A fitter changes the battery of an indoor vehicle through an opening in its rear face. Please design what closes that opening.

All sizes are from the opening's centre, on the face's outer surface. The opening is 400 wide and 186 high, with 6 mm corners. M4 threads lie behind the face at x = ±208, heights -80, 0 and 80; the face is 2 mm thick and the threaded strips 4.

Neighbours on the face: aerials begin 112 above the centre, screw heads and control cups 233 to either side, and the face ends 110 below. The vehicle's bumper stands 10 out from the face and must be met first, so nothing here may come near that.

The door keeps out dust and hands and carries no load. It comes off a few times a year; 150 are needed.

A flat plate over the opening is enough: no hinge, no latch and no fold. I laser-cut it from 2 mm S235 and powder coat it.

It measures 432 x 218, which laps the opening by 16 all round. That covers the screw line and leaves 8 from hole centre to edge. It stays 3 under the aerials, 17 from the fittings at the sides and 1 above the lower edge of the face.

Six M4 button-head screws hold it, three on each side. With their heads it stands 4.2 out, less than half of what the bumper allows. The holes are 5.5, so all six screws start easily even if the welded strips sit slightly off.

The corners have a 10 mm radius, and the outline is chamfered 0.3 on both faces, because the door is handled loose. The model leaves this chamfer out, so the drawing must call for it.

The model, in CadQuery:

```python
"""Battery door, drawn lying flat: heights run along y, and z points out of the vehicle's face, from 0 on its outer surface."""

import cadquery as cq

SKIN = 2
DOOR_OPENING = (400, 186)
DOOR_LAP = 16
DOOR_SCREW_X, DOOR_SCREW_Z = (DOOR_OPENING[0] + DOOR_LAP) / 2, (-80, 0, 80)
DOOR_SCREWS = [(s * DOOR_SCREW_X, z) for s in (-1, 1) for z in DOOR_SCREW_Z]
CLEAR = {3: 3.4, 4: 4.5, 5: 5.5, 6: 6.6, 8: 9, 10: 11}

door = (
    cq.Workplane("XY")
    .rect(DOOR_OPENING[0] + 2 * DOOR_LAP, DOOR_OPENING[1] + 2 * DOOR_LAP)
    .extrude(SKIN)
    .edges("|Z")
    .fillet(10)
    .cut(cq.Workplane("XY").pushPoints(DOOR_SCREWS).circle(CLEAR[5] / 2).extrude(SKIN))
)

result = door
```
